A plain loose piece belongs to a toy workbench. The child uses it as a ruler, a lid or a bridge.

- It is parked upright in a slot through the worktop, 32 x 7 mm, and stands on a shelf 80 below the worktop's surface.
- Parked, it should stand far enough out for a small hand to grasp, but not above the bench's posts, which rise 80 over the worktop.
- As a bridge resting on its two ends, it carries 50 N at the middle.
- It is dropped, chewed and wiped; no sharp edges or corners.
- One in each set, 20,000 a year.

Length follows from the parking place. With 80 hidden below the surface, 156 leaves 76 to grasp and stays 4 below the tops of the posts.

The slot allows a section of up to 32 x 7. I take 26 x 4, which leaves 3 at each side and 1.5 at each face, so a child need not aim well. The bridge load confirms the thickness: 50 N x 156 / 4 over 26 x 4² / 6 is 28 MPa, fair for straight-grained pine. At 3 mm it would be 50 MPa, too close to the strength of a board with a small knot.

So it is a planed pine board with the grain along it, routed to outline and varnished against damp cloths. Corners are rounded 3 and all edges 1. It has no holes, since nothing is fastened to it and each would weaken it.

The model, in FreeCAD:

```python
"""Slat."""

import FreeCAD as App
import Part
from FreeCAD import Vector

EDGE = 1
CORNER = 3  # the outline's four corners
STRIP_W = 26
SLAT_L, SLAT_T = 156, 4


def soften(piece, radius=EDGE):
    """Rounds the outline of a flat piece on both faces."""
    box = piece.BoundBox
    middle = (box.ZMin + box.ZMax) / 2
    # every edge but the upright ones, which are centred at mid thickness
    outline = [e for e in piece.Edges if abs(e.CenterOfMass.z - middle) > 1e-3]
    return piece.makeFillet(radius, outline)


length = SLAT_L
width = STRIP_W
thickness = SLAT_T
corner = CORNER

strip = Part.makeBox(length, width, thickness, Vector(-length / 2, -width / 2, 0))
upright = [e for e in strip.Edges if abs(e.CenterOfMass.z - thickness / 2) < 1e-3]
strip = strip.makeFillet(corner, upright)

result = soften(strip)
Part.show(result)
```
